- Closes the encoder room at the back of a machine tool motor against coolant and oil mist. Dealers' fitters take it off for service.
- Datum: the rear face of the encoder housing.
- Housing: 149 mm outside, with a 125 mm bore that has a chamfered mouth. Four M4 threads, 9 mm deep, lie on a 137 mm circle, at top, bottom and both sides.
- Inside, screw heads on a circuit board reach to 2 mm below the datum, within a 76 mm circle.
- Two notches in the housing's rim let a screwdriver lever the part off.
- The machine leaves 41 mm free behind the datum.
- 1,500 a year, painted like the rest of the motor.

A seal squeezed by the screws would depend on how evenly a fitter tightens them. This lid seals round its spigot instead. The spigot is 124.94 mm in diameter and 8 mm long, with a groove for a 2 mm O-ring, which the bore squeezes by 0.4 mm.

The lid is sand cast in A356, which suits 1,500 a year and gives the raised pads without milling them. Seat, spigot and groove are turned. The plate is 5 mm thick and flat inside at the datum, so the board's screws keep their 2 mm. The spigot is hollow to 113 mm, well outside the board.

Four pads rise to 9.5 mm. Counterbores 4.5 mm deep sink the M4 heads and leave 5 mm of metal under them; a 12 mm screw then has 7 mm in the housing. The seat's rim, the counterbores' mouths and the inner edge of the spigot's turned end are broken 0.4 mm. Turning alone would leave that last edge sharp, and a fitter's fingers meet it once the lid is off.

The model, in CadQuery:

```python
"""End cover."""

import math
import cadquery as cq

DRAFT = 1
SLOPE = math.tan(math.radians(DRAFT))
CAST_R = 4
LEAD_IN = 0.5
EDGE_BREAK = 0.4  # on the cut edges that a hand meets
SLIP = 0.06  # play of a register that carries no bearing, off the spigot
CLEARANCE = {2.5: 2.9, 3: 3.4, 4: 4.5, 5: 5.5, 10: 11}
ENCODER_D = 149
ENCODER_BORE = 125
O_RING_GLAND = 1.6
O_RING_GROOVE_W = 2.65
O_RING_AT = -4
COVER_T, COVER_R, PAD_W, PAD_H, PAD_INNER, PAD_SLANT = 5, 2, 15, 9.5, 60.5, 40
COVER_SPIGOT_H, COVER_BORE, COVER_CIRCLE, COVER_THREAD, COVER_COUNTERBORE = 8, 113, 137, (4, 9, 12), (8, 4.5)


def turned(points):
    """A turned shape, from the corners (diameter, z) of its half section."""
    return cq.Workplane("XZ").polyline([(d / 2, z) for d, z in points]).close().revolve(360, (0, 0), (0, 1))


def cover_casting():
    """A shallow lid with four screw pads, seated on z = 0."""
    lid = turned([(0, 0), (ENCODER_D, 0), (ENCODER_D - 2 * SLOPE * COVER_T, COVER_T), (0, COVER_T)])
    lid = lid.edges(">Z").fillet(COVER_R)

    pad_foot = COVER_T - COVER_R
    spread = 2 * (PAD_H - pad_foot) * math.tan(math.radians(PAD_SLANT))
    pads = (
        cq.Workplane("XY", origin=(0, 0, pad_foot))
        .polarArray(ENCODER_D / 2, 0, 360, 4)
        .slot2D(ENCODER_D - 2 * PAD_INNER + spread, PAD_W + spread)
        .extrude(PAD_H - pad_foot, taper=PAD_SLANT)
    )
    envelope = turned([(0, 0), (ENCODER_D, 0), (ENCODER_D - 2 * SLOPE * PAD_H, PAD_H), (0, PAD_H)])
    return lid.union(pads).intersect(envelope)


def cover_hollow(depth):
    """The inside of the spigot, as cast."""
    return [(0, 0), (COVER_BORE, 0), (COVER_BORE + 4 * SLOPE * depth, -depth)]


cover = cover_casting().faces("<Z").edges().chamfer(EDGE_BREAK)

inner_edge = cover_hollow(COVER_SPIGOT_H)[-1][0]  # of the spigot's turned end; broken, as fingers meet it
spigot_d = ENCODER_BORE - SLIP
spigot = turned([
    *cover_hollow(COVER_SPIGOT_H - EDGE_BREAK),
    (inner_edge + 2 * EDGE_BREAK, -COVER_SPIGOT_H),
    (spigot_d - 2 * LEAD_IN, -COVER_SPIGOT_H),
    (spigot_d, -COVER_SPIGOT_H + LEAD_IN),
    (spigot_d, COVER_T / 2),
    (0, COVER_T / 2),
])
spigot = spigot.edges(cq.selectors.NearestToPointSelector((0, 0, 0))).fillet(CAST_R)
cover = cover.union(spigot)

o_ring_groove = (
    cq.Workplane("XY", origin=(0, 0, O_RING_AT - O_RING_GROOVE_W / 2))
    .circle(ENCODER_D / 2)
    .circle(ENCODER_BORE / 2 - O_RING_GLAND)
    .extrude(O_RING_GROOVE_W)
)
cover = cover.cut(o_ring_groove)

cover = (
    cover.faces(">Z")
    .workplane(origin=(0, 0, PAD_H))
    .polarArray(COVER_CIRCLE / 2, 0, 360, 4)
    .cboreHole(CLEARANCE[COVER_THREAD[0]], *COVER_COUNTERBORE)
)
cover = (
    cover.faces(">Z")
    .edges("%CIRCLE")
    .edges(cq.selectors.RadiusNthSelector(0))
    .chamfer(EDGE_BREAK)
)

result = cover
```
